Please design the leg of a portable solar tracker's stand. Four of them swing out from a central hub, each with a plastic foot at its end. All distances run outward along the leg from its pivot.

- **Hub:** an 8 mm pivot pin at 0 and a removable 6 mm lock pin at 80, both level and through the leg's axis. Two arches at 77 and 92 stop the spread leg from above; they fit the upper edges of a 36 mm square bar with 8 mm chamfers. The leg folds down by 88°. A wall stands 21 mm inboard of the pivot.
- **Foot:** its socket takes the same 36 mm section from 524 to 594.7. Two 4.8 mm tapping screws come up from below at 535 and 554.

In a 50 km/h wind one foot may push up with 550 N at 660 mm. The stand is used on grass and gravel, in rain, and is carried by hand. Quantity: 8,000 a year.

A long, light bar with the same section throughout suits an extrusion, so the leg is 6063-T6, sawn to 604 mm, drilled and anodised.

The outside is the 36 mm chamfered square that the arches and the socket need, with a 3 mm groove along its left and right sides. The wall is 1.8 mm, thinning to 1.3 mm on the grooves' sloping flanks. Bending is greatest at the outer arch: 550 N x 0.568 m = 312 N m. On a section modulus of about 2.1 cm³ that is an estimated 150 MPa against a yield of 170, so it must be tested.

Both pin holes, 8.1 and 6.2 mm, cross the leg at mid-height, where bending stresses it least.

A spine inside the lower wall makes it 4.8 mm thick, because 1.8 mm would give the foot's screws little thread.

The leg runs 10 mm past the pivot. Its corner then sweeps √(10² + 18²) = 20.6 mm, which clears the hub's wall at 21 mm.

CAD program (CadQuery, mm):

```python
"""Leg."""

import cadquery as cq

LEG_SIZE, LEG_CHAMFER, LEG_WALL, LEG_GROOVE = 36, 8, 1.8, 3
LEG_START, LEG_END = -10, 594
LEG_SPINE_WIDTH, LEG_SPINE_THICK = 7, 4.8  # takes the foot's screws
LEG_PIN_D = 8
LOCK_PIN_AT = 80
LOCK_PIN_D = 6
LEG_HOLE_D, LOCK_HOLE_D = LEG_PIN_D + 0.1, LOCK_PIN_D + 0.2
FOOT_SCREWS, FOOT_SCREW_PILOT = [(535, 0), (554, 0)], 3.8
SIDES = (1, -1)  # right, left


def leg_section(inset):
    half = LEG_SIZE / 2 - inset
    section = (
        cq.Workplane("YZ", origin=(LEG_START, 0, 0))
        .rect(2 * half, 2 * half)
        .extrude(LEG_END - LEG_START)
        .edges("|X")
        .chamfer(LEG_CHAMFER - inset * (2 - 2**0.5))
    )
    for s in SIDES:
        groove = (
            cq.Workplane("YZ", origin=(LEG_START, 0, 0))
            .polyline([
                (s * (half + 1.2), -7),
                (s * (half - LEG_GROOVE), -3.5 - inset / 3),
                (s * (half - LEG_GROOVE), 3.5 + inset / 3),
                (s * (half + 1.2), 7),
            ])
            .close()
            .extrude(LEG_END - LEG_START)
        )
        section = section.cut(groove)
    return section


spine = (
    cq.Workplane("YZ", origin=(LEG_START, 0, 0))
    .center(0, (LEG_SPINE_THICK - LEG_SIZE) / 2)
    .rect(LEG_SPINE_WIDTH, LEG_SPINE_THICK)
    .extrude(LEG_END - LEG_START)
    .edges("|X")
    .fillet(0.8)
)
leg = leg_section(0).cut(leg_section(LEG_WALL).cut(spine))

leg_hole = cq.Workplane("XZ").circle(LEG_HOLE_D / 2).extrude(20, both=True)
lock_hole = cq.Workplane("XZ").center(LOCK_PIN_AT, 0).circle(LOCK_HOLE_D / 2).extrude(20, both=True)
foot_holes = (
    cq.Workplane("XY", origin=(0, 0, -20))
    .pushPoints(FOOT_SCREWS)
    .circle(FOOT_SCREW_PILOT / 2)
    .extrude(10)
)

result = leg.cut(leg_hole).cut(lock_hole).cut(foot_holes)
```
